Under a benchtop polisher's base a V-belt runs in an open well, and this part keeps fingers out of it but comes off when the belt is changed. With the spindle's axis as origin and the motor's at (0, 292), the well is bounded by radii of 150 and 48 mm and their tangents, and its wall ends in a flat edge 7 mm wide; the base is tapped M4 at (0, −158), (±153, −40), (±97, 195) and (0, 349), its outer rim stands 2 mm lower than that edge, a 6 mm drip tube ends at (−175, 0), and the nearest turning part is 3 mm above the edge. It bears no load but its own weight and a stray hand, may meet drops of water, and is needed 120 times a year.

Nothing that turns comes below the well's edge, so a flat sheet closes it and no dish is needed. Laser cutting gives the outline and the six holes without tooling, which suits 120 a year. The sheet is galvanised against drops of water.

The outline follows the well 16 mm further out, with end radii of 166 and 64 mm. That covers the 7 mm edge all round, leaves at least 4.7 mm of metal outside each 4.5 mm screw hole, and still clears the drip tube by 6 mm.

At 1.5 mm thick the sheet lies 0.5 mm inside the base's outer rim, and only the screws' heads stand below that. Six screws have to come out for a belt change, and all are reached from below.

CAD program (CadQuery, mm):

```python
"""Belt cover."""

import math
import cadquery as cq

WELL_R, WELL_END_R = 150, 48  # the belt runs in this well
COVER_SCREWS = [(0, -158), (-153, -40), (153, -40), (-97, 195), (97, 195), (0, 349)]
SHEET = 1.5
CLEAR = {3: 3.4, 4: 4.5, 5: 5.5, 6: 6.6, 8: 9}
BELT_C = 292  # distance between the pulleys' axes
MOTOR_Y = BELT_C


def lozenge(r0, r1, length):
    """Two round ends, the first at the origin, joined by their tangents."""
    s = (r0 - r1) / length
    c = math.sqrt(1 - s * s)
    return (
        cq.Workplane("XY")
        .moveTo(-r0 * c, r0 * s)
        .threePointArc((0, -r0), (r0 * c, r0 * s))
        .lineTo(r1 * c, length + r1 * s)
        .threePointArc((0, length + r1), (-r1 * c, length + r1 * s))
        .close()
    )


cover = (
    lozenge(WELL_R + 16, WELL_END_R + 16, MOTOR_Y)
    .pushPoints(COVER_SCREWS)
    .circle(CLEAR[4] / 2)
    .extrude(SHEET)
)

result = cover
```
